Design the foot lever of a salon chair's pump. It plugs into a 20 mm cross shaft, whose axis and mid-length are the datum. The shaft has two 12.1 mm cross holes, 49.5 mm either side of the middle; one is lengthened by 1.6 mm along the shaft. An M8 cone-point screw, 90° with a 2 mm tip, comes in along the shaft's axis from each end and must hold the lever.

A round pump cover, 83.5 mm in diameter, stands upright with its centre 46 mm ahead of the shaft, so the lever has to pass it on both sides. The foot works 250 mm ahead of the shaft, treading down 24° and lifting 13°. A stylist may stand on it: 700 N. A rubber sleeve will cover the far end. Expect wet shoes and disinfectant. 2,000 a year.

Standing on the lever decides its section. Shared by two legs, 700 N gives 350 N × 240 mm = 84 Nm where each leaves the shaft. In a 12 mm rod that is about 495 MPa, and more if the foot is at one corner. I use 42CrMo4 hardened to 36 HRC, chromed against the wet.

One rod bent into a loop needs no welds. The legs start 99 mm apart and pass the cover with 1.7 mm to spare on one side and 0.9 mm on the other, once the screws are tight. They stay straight until 58 mm ahead, past the cover's widest point, and then spread to 133 mm just short of the far bar, wider than a shoe. The bends have a 30 mm radius, well over one diameter.

The ends run 13 mm past the shaft's axis. Each leg has a 6 mm countersunk dimple on its outer side, where the cone-point screw seats and stops the leg from sliding out. The lengthened hole accepts the scatter of the bends. Its screw pushes that leg to the hole's inner end, 0.85 mm nearer the cover, hence the smaller gap on that side.

The model, in CadQuery:

```python
"""Pedal."""

import cadquery as cq

EDGE = 0.5
PEDAL_D = 12
PEDAL_HALF = 49.5
PEDAL_TAIL = 13
PEDAL_KINK = 58
PEDAL_REACH = 250
PEDAL_WIDE = 70
PEDAL_R = 30
DIMPLE_D = 6
DIMPLE_DEPTH = 2.5
POINT_D = 2


def both_halves(half):
    return [*half, *[(-x, y) for x, y in half[::-1]]]


def loop(half, radius):
    """The centre line of a loop, from the corners of its right half."""
    points = [cq.Vector(x, y, 0) for x, y in both_halves(half)]
    return cq.Wire.makePolygon(points).fillet(radius)


PEDAL_LINE = loop([(PEDAL_HALF, -PEDAL_TAIL), (PEDAL_HALF, PEDAL_KINK), (PEDAL_WIDE, PEDAL_REACH)], PEDAL_R)

# A rod with chamfered ends
pedal = (
    cq.Workplane("XZ", origin=(PEDAL_HALF, -PEDAL_TAIL, 0))
    .circle(PEDAL_D / 2)
    .sweep(PEDAL_LINE)
    .faces("%PLANE")
    .edges()
    .chamfer(2 * EDGE)
)

# A 90 degree countersink whose tip reaches below the floor of the point hole
outside = PEDAL_HALF + PEDAL_D / 2
floor = outside - DIMPLE_DEPTH
tip = outside - DIMPLE_D / 2
dimple = (
    cq.Workplane("XY")
    .polyline(
        [
            (tip, 0),
            (floor, floor - tip),
            (floor, POINT_D / 2),
            (tip + POINT_D / 2, POINT_D / 2),
            (outside, DIMPLE_D / 2),
            (outside + 1, DIMPLE_D / 2),
            (outside + 1, 0),
        ]
    )
    .close()
    .revolve(360, (0, 0, 0), (1, 0, 0))
)

result = pedal.cut(dimple).cut(dimple.mirror("YZ"))
```
